Job: close one half of a crane's six-sided, tapered pedestal and carry its mains panel. 100 a year, indoors.

Heights are from the base plate, radii from the column's axis.
- The opposite half meets this one at two opposite corners. The outside corners lie at 530 mm at the bottom and 450 mm at the top.
- The top plate's underside is at 1,000 mm.
- A rib stands behind the middle of each face, 3 mm clear of the inside.
- Two 12 mm tiller-bracket cheeks, 156 mm apart, join the middle face up to 308 mm.
- The mains panel is 160 x 340 mm, with four M6 screws on 136 x 310 mm. The units and leads on its back fill 100 x 280 mm and reach about 90 mm inward.
- A tilt switch with two M5 threads 50 mm apart goes inside, above the panel.
- The shell needs its own M6 earth point near the panel.

Three faces in one sheet need only two bends and leave the seams at the two corners where the halves meet. I use 6 mm S235, laser-cut flat and bent on the brake with an 8 mm inside radius. The outer edges of the two seams are broken by 0.4 mm.

The panel goes on a side face, clear of the tiller bracket on the middle one. Its window is 110 x 290 mm, which passes the units but leaves a rim for the panel. I centre it 120 mm to one side of the face's middle and 560 mm up the slope. Its near edge is then 65 mm from the middle, so the units miss the rib.

Four M6 threads go straight into the wall, where 6 mm gives six turns. A fifth hole of the same size, 190 mm below the window's centre, takes the earth stud. Two 5.5 mm holes 205 mm above the centre hold the tilt switch.

The part in build123d (millimetres):

```python
"""Pedestal inlet half."""

import math
from build123d import *

def sin(degrees):
    return math.sin(math.radians(degrees))


def cos(degrees):
    return math.cos(math.radians(degrees))


def tan(degrees):
    return math.tan(math.radians(degrees))


def polar(radius, degrees):
    return radius * cos(degrees), radius * sin(degrees)


def grid(xs, ys):
    return [(x, y) for x in xs for y in ys]


def around(centres, points):
    return [(x + u, y + v) for x, y in centres for u, v in points]


CLEAR = {3: 3.4, 4: 4.5, 5: 5.5, 6: 6.6, 8: 9, 10: 11, 12: 13, 16: 17.5, 20: 22}
EDGE_BREAK = 0.4
PED_R, PED_TOP_R, PED_H, PED_T, PED_BEND_R = 530, 450, 1000, 6, 8
PED_TILT = math.degrees(math.atan((PED_R - PED_TOP_R) * cos(30) / PED_H))
INLET_AT = (120, 560)
INLET_WINDOW = (110, 290)
INLET_SCREWS = grid((-68, 68), (-155, 155))
PEDESTAL_EARTH_AT = (0, -190)
TILT_AT = (0, 205)
TILT_SCREWS = grid((-25, 25), (0,))
DOWN = (Align.CENTER, Align.CENTER, Align.MAX)


def outline(*corners):
    """A flat shape; a third number rounds that corner."""
    with BuildSketch() as shape:
        Polygon(*[corner[:2] for corner in corners], align=None)
        for x, y, radius in (corner for corner in corners if len(corner) == 3):
            fillet(shape.vertices().sort_by_distance((x, y, 0))[0], radius)
    return shape.sketch


def drill(places, diameter, depth):
    with Locations(*places):
        Cylinder(diameter / 2, depth, align=DOWN, mode=Mode.SUBTRACT)


def facet(angle):
    """The inside of the pedestal's face that looks toward angle; y runs up its slope."""
    inside = PED_R * cos(30) - PED_T / cos(PED_TILT)
    return Plane(origin=(*polar(inside, angle), 0), x_dir=(*polar(1, angle + 90), 0), z_dir=(*polar(cos(PED_TILT), angle), sin(PED_TILT)))


def facet_half_width(up):
    return (PED_R * cos(30) - PED_T / cos(PED_TILT) - up * sin(PED_TILT)) * tan(30)


FACET_Y = (0, (PED_H - PED_T * sin(PED_TILT)) / cos(PED_TILT))
FACET_BEND = facet(0).z_dir.get_angle(facet(60).z_dir)
FACET_TAPER = math.degrees(math.atan(sin(PED_TILT) * tan(30)))
FACET_SETBACK = PED_BEND_R * tan(FACET_BEND / 2) / cos(FACET_TAPER)


def facet_corners(left, right):
    """The flat part of a face, with its edges cut back by left and right."""
    low, high = FACET_Y
    return [(left - facet_half_width(low), low), (facet_half_width(low) - right, low), (facet_half_width(high) - right, high), (left - facet_half_width(high), high)]


FACETS = {-60: (0, FACET_SETBACK), 0: (FACET_SETBACK, FACET_SETBACK), 60: (FACET_SETBACK, 0)}


def make_pedestal_half():
    with BuildPart() as half:
        for angle, edges in FACETS.items():
            extrude(facet(angle) * outline(*facet_corners(*edges)), PED_T)
        corners = [facet(0).from_local_coords(corner) for corner in facet_corners(*FACETS[0])]
        out = facet(0).z_dir
        for low, high, side in ((corners[0], corners[3], -1), (corners[1], corners[2], 1)):
            edge = Face(Wire.make_polygon([low, high, high + out * PED_T, low + out * PED_T]))
            revolve(edge, Axis(low - out * PED_BEND_R, (high - low) * side), FACET_BEND)
        seams = half.edges().filter_by(lambda edge: edge.length > PED_H).sort_by(Axis.Y)
        chamfer([seams[0], seams[-1]], EDGE_BREAK)
    return half.part


face = facet(-60).location * Pos(*INLET_AT, PED_T)
with BuildPart() as half:
    add(make_pedestal_half())
    with BuildSketch(Plane(face)):
        RectangleRounded(*INLET_WINDOW, 10)
    extrude(amount=-PED_T, mode=Mode.SUBTRACT)
    drill([face * Pos(x, y) for x, y in [*INLET_SCREWS, PEDESTAL_EARTH_AT]], 6, PED_T)
    drill([face * Pos(x, y) for x, y in around([TILT_AT], TILT_SCREWS)], CLEAR[5], PED_T)

result = half.part
```
